One shaft joins a propeller to the rotor of a small direct-drive motor, at 37,000 rpm unloaded on 14.8 V. Take the motor's mounting face as zero. Two ball bearings with 3 mm bores fill 0 to 3 mm and 7.8 to 10.8 mm. The rotor's cap has a 5.5 mm bore from 13 to 15.9 mm. On top of it sits a propeller with a 5 mm bore and a hub 6 to 7 mm thick, under an M5 locknut 6.4 mm high. Below zero there are a 0.4 mm washer and a DIN 6799 clip for a 2.3 mm groove, in a hole 4 mm deep. The propeller pulls up with 10 N and takes 0.11 N m; crashes hit it sideways. The rotor clears the stator by 0.2 mm and must lift out by hand once the clip is off. Supply 1,200 a year.

Crashes and a 0.2 mm air gap call for a hard, true shaft. I turn it from 420 stainless bar, harden and temper it, then grind the journal and the cap seat in one holding so that they share an axis.

- **Journal:** 2.99 mm, a sliding fit in the bearings, so the rotor comes out by hand. A 4.1 mm land rests on the upper bearing's inner ring.
- **Cap seat:** 5.54 mm in the 5.5 mm bore, a press fit that passes the torque. Below it an 8 mm collar takes the pull of the propeller nut, which would otherwise drag the shaft through the cap.
- **Stud:** 5 mm, threaded M5 from 21 to 29.6 mm. With a 7 mm hub it passes right through the nut's locking insert.
- **Groove:** 2.3 mm across, placed for 0.1 mm of end float. Thrust loads it with 10 / 4.15 = 2.4 N/mm².

The stud's end has a 2.5 mm bore, 6 mm deep.

The model, in CadQuery:

```python
"""Shaft."""

from math import radians, tan
import cadquery as cq

TUBE_TOP = 10.8
BEARING = (3, 8, 3)  # MR83ZZ
HUB_PRESS = 0.04  # shaft h6 in cap H7: the bell holds the shaft while the propeller's nut is turned
JOURNAL_D = BEARING[0] - 0.01  # slides in, so that the bell comes off by hand
END_FLOAT = 0.1
WEB_Z = 13
SEAT_Z = 15.9
LEAD_IN = 0.3
STUD_D = 5  # standard propeller bore, M5
STUD_TOP = 29.6
STUD_BORE = (2.5, 6)
HUB_D = 5.5  # the cap is pressed on here
COLLAR_D = 8  # bears the propeller nut's pull
COLLAR_Z = 12
LAND_D = 4.1
WASHER = (3.05, 4.2, 0.4)
CLIP = (2.3, 6, 0.6)  # DIN 6799
CLIP_GROOVE_W = 0.7
SHAFT_END = -2


def section(points):
    """Half a section (radius, height), to be revolved about Z."""
    return cq.Workplane("XZ").polyline(points).close()


CLIP_Z = -WASHER[2] - END_FLOAT - CLIP[2]
GROOVE_Z = (CLIP_Z, CLIP_Z + CLIP_GROOVE_W)

journal, stud, seat = JOURNAL_D / 2, STUD_D / 2, (HUB_D + HUB_PRESS) / 2
hole, deep = STUD_BORE[0] / 2, STUD_BORE[1]
shaft = section([
    (0, SHAFT_END), (journal - LEAD_IN, SHAFT_END), (journal, SHAFT_END + LEAD_IN),
    (journal, GROOVE_Z[0]), (CLIP[0] / 2, GROOVE_Z[0]), (CLIP[0] / 2, GROOVE_Z[1]), (journal, GROOVE_Z[1]),
    (journal, TUBE_TOP), (LAND_D / 2, TUBE_TOP), (LAND_D / 2, COLLAR_Z), (COLLAR_D / 2, COLLAR_Z), (COLLAR_D / 2, WEB_Z),
    (seat, WEB_Z), (seat, SEAT_Z - LEAD_IN), (stud, SEAT_Z), (stud, STUD_TOP - 0.5), (stud - 0.5, STUD_TOP),
    (hole, STUD_TOP), (hole, STUD_TOP - deep), (0, STUD_TOP - deep - hole * tan(radians(20))),
]).revolve(360, (0, 0, 0), (0, 1, 0))

result = shaft
```
